A surveillance drone lands on its belly, with its camera parked above a round well. This part shuts the well and slides forward to open it.

Datum: the well's centre, x forward, y left.

- The well is 92 mm across, with a felt ring round its edge that the part lies on.
- The track is 98.6 mm wide and runs from x = -49 to +145.5. Its end corners have a 4.5 mm radius.
- Lips over the track leave 1.6 mm above the felt and start 46 mm either side of the centreline. They also run across both ends of the track, 3 mm deep.
- The part moves 96.5 mm and must then clear the well.
- A slotted drive block sits on top, with two 3 mm pegs, 1 mm long, at x = 31.2, y = -25 and +32.5. The drive gives about 3 N at mid-stroke.
- A stone may push up with 250 N at the centre. The camera is 8.7 mm above the felt.
- Grit, wet grass, mud.
- 40 a year.

The part must be thin enough for a 1.6 mm track, yet keep a stone off the camera. I take 1.2 mm aluminium 7075, laser-cut, tumbled and anodised against wet and wear. It leaves 0.4 mm of play, so the lips never press it on the felt.

Carried on two edges only, 250 N bends it 250 x 92³ / (48 x 71,000 x 14.5) = 3.9 mm. The lips behind it help too, so I expect about 2.5 mm. The camera is 7.5 mm above its top face. The drive's pin is only 0.5 mm above it, so a knock may bend the crank, and that is to be tested. The stress is 5,750 / 23.9 = 240 MPa, which 7075 bears and a soft sheet grade would not.

A 98 mm square covers the well by 3 mm all round and clears it after 96.5 mm of travel. Its 8.5 mm corners pass the track's 4.5 mm ones. One peg has a 3.2 mm round hole. The other has a slot along y, so it only sets the block's direction and the spacing needn't be exact.

CAD program (FreeCAD, mm):

```python
"""Gimbal door. It takes a stone's knock in a belly landing: 250 N in its middle bend it 2.5 mm, and the camera is 7.5 mm above."""

import math
import FreeCAD as App
import Part
from FreeCAD import Vector

PLY, PLAY = 3, 0.2
CUTTER_R = 8.5
FRONT_FLOOR_Z = 21
GIMBAL_X = -140
MICRO_FLANGE_Z = (-6.5, -4.5)
CRANK_Z = (5, 7.5)
PIN_D = 5.5
DOOR_SERVO_AT, DOOR_CRANK, DOOR_SWING = (-60.5, -25, FRONT_FLOOR_Z + PLY + MICRO_FLANGE_Z[1]), 49, 80
DOOR_W = 98
DOOR_T = 1.21
DOOR_PEG_D = 3
DOOR_PEG_OUT = 3
Z = Vector(0, 0, 1)


def sin(a):
    return math.sin(math.radians(a))


def cos(a):
    return math.cos(math.radians(a))


DOOR_ARM = Vector(-sin(DOOR_SWING), cos(DOOR_SWING), 0)
DOOR_PIN = Vector(*DOOR_SERVO_AT) + DOOR_ARM * DOOR_CRANK - Z * CRANK_Z[1]
DOOR_PEG_YS = DOOR_PIN.y - PIN_D - DOOR_PEG_OUT, DOOR_PIN.y + DOOR_CRANK * (1 - cos(DOOR_SWING)) + PIN_D + DOOR_PEG_OUT

door = Part.makeBox(DOOR_W, DOOR_W, DOOR_T, Vector(-DOOR_W / 2, -DOOR_W / 2, 0))
door = door.makeFillet(CUTTER_R, [e for e in door.Edges if e.BoundBox.ZLength > DOOR_T / 2])

x = DOOR_PIN.x - GIMBAL_X
r = (DOOR_PEG_D + PLAY) / 2
hole = Part.makeCylinder(r, DOOR_T, Vector(x, DOOR_PEG_YS[0], 0))

# the yoke's far peg only sets its direction
y0, y1 = DOOR_PEG_YS[1] - 0.5, DOOR_PEG_YS[1] + 0.5
slot = Part.Wire([
    Part.LineSegment(Vector(x + r, y0, 0), Vector(x + r, y1, 0)).toShape(),
    Part.Arc(Vector(x + r, y1, 0), Vector(x, y1 + r, 0), Vector(x - r, y1, 0)).toShape(),
    Part.LineSegment(Vector(x - r, y1, 0), Vector(x - r, y0, 0)).toShape(),
    Part.Arc(Vector(x - r, y0, 0), Vector(x, y0 - r, 0), Vector(x + r, y0, 0)).toShape(),
])
slot = Part.Face(slot).extrude(Z * DOOR_T)

result = door.cut(hole).cut(slot)
Part.show(result)
```
